- Fixed end for the tension spring of a small suspension arm; 8,000 needed a year.
- It stands on the outer face of a chassis wall of 2 mm aluminium.
- The spring is 4.5 mm across, with open hooks of 0.6 or 0.7 mm wire whose throats are at least 3.0 mm wide. Its axis must run 5.35 mm above the wall's face, parallel to it, to line up with its other end.
- Pull: up to 21 N, square to the post. The spring's direction turns by about 2 degrees as the arm moves, and the hook may not wander along the post.
- A track runs past, and nothing may stand more than 8 mm from the wall.
- The spring is hooked on by hand. The post itself is never removed.

A hook that must neither wander nor bind needs a groove. Mine is 1 mm wide, for wire of up to 0.7, and its middle is 5.35 mm above the wall. Its floor is 2.4 mm across, so the 3.0 mm throat slips over it and the hook can turn. The post is 4 mm across, so its flanks keep the hook in.

Beyond the groove 1 mm of full diameter remains. The post is then 6.85 mm high, inside the 8 mm that the track leaves.

It is riveted through the wall by a 2.6 mm neck, set to a head of 3.8 x 0.3 mm. The pull bends the neck with 21 x 5.35 = 112 N mm, or 112 / 1.73 = 65 MPa. Stainless 304 bears this with a wide margin and can be riveted, but not with the post backed only at its outer end: the groove is thinner than the neck, 2.4 against 2.6 mm, and would be squashed first. A split anvil must fill the groove and bear on its flank nearer the wall while the head is set. The shape is fully round, so it is turned and grooved from bright bar. The model shows the head as set; the post is turned with a plain neck, 2.55 mm across to enter the wall's 2.6 mm hole. To fill the hole and form the head takes 10.6 + 3.4 = 14.0 mm³, so this neck is 14.0 / 5.11 = 2.75 mm long.

The model, in build123d:

```python
"""Anchor post."""

from build123d import *

SHEET = 2
THRUST_T = 1
SPRING_D = 4.5
SPRING_POST_D = 4
GROOVE_D = 2.4
GROOVE_W = 1
POST_END = 1
RIVET_D, RIVET_HEAD_D, RIVET_HEAD_H = 2.6, 3.8, 0.3  # as set
TAIL_GROOVE = SPRING_D / 2 + 0.1  # above the arm
ANCHOR_GROOVE = TAIL_GROOVE + THRUST_T + SHEET  # above the side plate
SET_TAIL = ((0, -SHEET - RIVET_HEAD_H), (RIVET_HEAD_D / 2, -SHEET - RIVET_HEAD_H), (RIVET_HEAD_D / 2, -SHEET), (RIVET_D / 2, -SHEET), (RIVET_D / 2, 0))
tail = SET_TAIL
groove_at = ANCHOR_GROOVE
tail = tail

length = groove_at + GROOVE_W / 2 + POST_END
with BuildPart() as post:
    with BuildSketch(Plane.XZ):
        Polygon(*tail, (SPRING_POST_D / 2, 0), (SPRING_POST_D / 2, length), (0, length), align=None)
        with Locations((GROOVE_D / 2, groove_at)):
            Rectangle(SPRING_POST_D, GROOVE_W, align=(Align.MIN, Align.CENTER), mode=Mode.SUBTRACT)
    revolve(axis=Axis.Z)

result = post.part
```
